The front grille of a power module has a ring at its centre. Close it with a coloured cap that shows the model, pressed in by hand late in production. 50,000 a year, several colours, flame class V-0, indoor air up to 45 °C.

Measured back from the ring's front face, on its axis:
- bore 22.3 mm, with a ledge at 1.7 mm, 1.5 mm thick and 1.5 mm wide radially;
- the ledge is cut away at top and bottom over a width of 7 mm;
- the ring ends at 6.3 mm, with a square rear edge all round;
- a fan turns 11 mm behind that edge.

The cap carries no load, but it mustn't rattle out in the fan's vibration. It may stand up to 1 mm proud.

A part that is pressed in by hand and comes in several colours suits a small ABS V0 moulding with its own snaps.

The disc is 22 mm across, 0.15 mm clear all round, and rests on the ledge. Its face is domed by 0.8 mm and stands 0.7 mm proud of the ring.

Two legs pass through the gaps in the ledge. Their barbs reach 11.5 mm from the axis against the bore's 11.15, so they catch 0.35 mm behind the ring, with 0.2 mm of end play. A leg is about 1 mm thick and 4.8 mm long to the barb, so snapping in would strain a flat leg by 1.5 × 1 × 0.35 / 4.8² = 2.3%. The leg follows the disc's curve, which raises this to about 3.5% at its inner corners. It is bent only once, but that has to be tested.

The legs narrow by 4° a side. Tool steel can then reach down beside them to form the barbs and shut on a slope, without a slide. The gate sits in a pocket 0.6 mm deep in the rim, so its stub can't touch the bore.

The part in CadQuery (millimetres):

```python
"""Cap. About its axis z, which points back into the ring; the ring's front face lies at z = -0.8."""

from math import sqrt
import cadquery as cq

GRILLE_D = 5.5
RING_D = 30.6
CAP_D, CAP_RIM_Y, CAP_SEAT_Y, CAP_DOME, LEG_T, BARB = 22, -0.7, 0.9, 0.8, 0.9, 0.5
LEG_W, LEG_LEAN, GATE_W, GATE_H, GATE_SUNK = 5.6, 4, 3, 0.7, 0.6  # the legs taper, and the gate lies in a pocket of the rim
BARB_Y = GRILLE_D + 0.2


def leg_wedge():
    """The cap's legs lie between its leaning sides."""
    return (
        cq.Workplane("XY", origin=(0, 0, CAP_SEAT_Y))
        .rect(LEG_W, RING_D)
        .extrude(2 * GRILLE_D, taper=LEG_LEAN)
    )


def gate_pocket():
    """Sunk into the cap's rim from behind, and open outward."""
    mouth = cq.Plane((CAP_D / 2 - GATE_SUNK, 0, CAP_SEAT_Y), (1, 0, 0), (0, 0, -1))
    return (
        cq.Workplane(mouth)
        .rect(RING_D, GATE_W, centered=(False, True))
        .extrude(GATE_H, taper=LEG_LEAN)
    )


r = CAP_D / 2
dome_r = (r**2 + CAP_DOME**2) / (2 * CAP_DOME)
dome_mid = (r / 2, CAP_RIM_Y - CAP_DOME + dome_r - sqrt(dome_r**2 - (r / 2) ** 2))
dome = (
    cq.Workplane("XZ")
    .moveTo(0, CAP_RIM_Y - CAP_DOME)
    .lineTo(0, CAP_SEAT_Y)
    .lineTo(r, CAP_SEAT_Y)
    .lineTo(r, CAP_RIM_Y)
    .threePointArc(dome_mid, (0, CAP_RIM_Y - CAP_DOME))
    .close()
    .revolve(360, (0, 0, 0), (0, 1, 0))
    .edges(cq.selectors.BoxSelector((-1, -1, CAP_RIM_Y - 0.1), (1, 1, CAP_RIM_Y + 0.1)))
    .fillet(0.5)
)

leg = [(r - LEG_T - 0.1, CAP_SEAT_Y), (r, CAP_SEAT_Y), (r + 0.05, BARB_Y), (r + BARB, BARB_Y), (r + BARB, BARB_Y + 0.4), (r - 0.3, BARB_Y + 2), (r - LEG_T, BARB_Y + 2)]
legs = (
    cq.Workplane("XZ")
    .polyline(leg)
    .close()
    .revolve(360, (0, 0, 0), (0, 1, 0))
    .intersect(leg_wedge())
)

result = dome.union(legs).cut(gate_pocket())
```
